When a small running robot lands hard, the floor tips its front leg about the film hinge at the hip. A heel on the leg then has to meet something solid before the film creases. This part is that abutment, one for each front leg, 60 a year.

x is forward from the hip's plane, y outward from the robot's centre plane.
- Support below: a level edge, x = ±0.135, up to y = 5.5.
- Support in front: an upright plate with its rear face at x = 0.135, ending at y = 5.1.
- Heel: 0.27 mm thick, end at y = 5.87, swinging ±22° about an upright axis at x = 0, y = 6.85. It covers heights from 0.15 mm below the level edge to 0.3 mm above it.
- Gap to the heel: 0.02 mm at mid swing, and never closed by the swing alone.
- Force from the heel: up to about 3.7 N inward.

A gap of 0.02 mm is finer than a laser can cut, so the shape must allow the gap to be set with a feeler at assembly. That calls for a flat piece that can slide on its supports until it is fixed: 0.15 mm 7075 sheet, laser-cut and anodised.

The edge that faces the heel is straight. The heel's corner comes closest at about 8° of swing, and still has 0.01 mm left. At 22° the corner lies 0.49 mm off centre, so a head 1.5 mm wide covers it.

The shank behind the head runs inward to y = 3.2, on the level edge and against the upright plate. Together they give 0.9 mm² of glue, or about 4 MPa at 3.7 N. The head starts at y = 5.25, beyond the upright plate, so it can reach forward past it.

CAD program (OpenSCAD, mm):

```openscad
// Hip stop. Drawn about the plane of the hip: the shank lies on the level edge and against the upright plate, the head faces the heel.

$fn = 96;

SHEET = 0.15;
FACE = 0.1;
FILM = 0.05;
BOND = 0.01;  // epoxy between core and face
LINK = FILM + 2 * (BOND + FACE);

// its edge and that edge's length, and where head and shank begin
STOP_Y = 5.85;
STOP_HEAD = 1.5;
STOP_HEAD_Y = 5.25;
STOP_SHANK_Y = 3.2;

module stop() {
    linear_extrude(height = SHEET)
        polygon([
            [-STOP_HEAD / 2, STOP_SHANK_Y],
            [LINK / 2, STOP_SHANK_Y],
            [LINK / 2, STOP_HEAD_Y],
            [STOP_HEAD / 2, STOP_HEAD_Y],
            [STOP_HEAD / 2, STOP_Y],
            [-STOP_HEAD / 2, STOP_Y]
        ]);
}

stop();
```
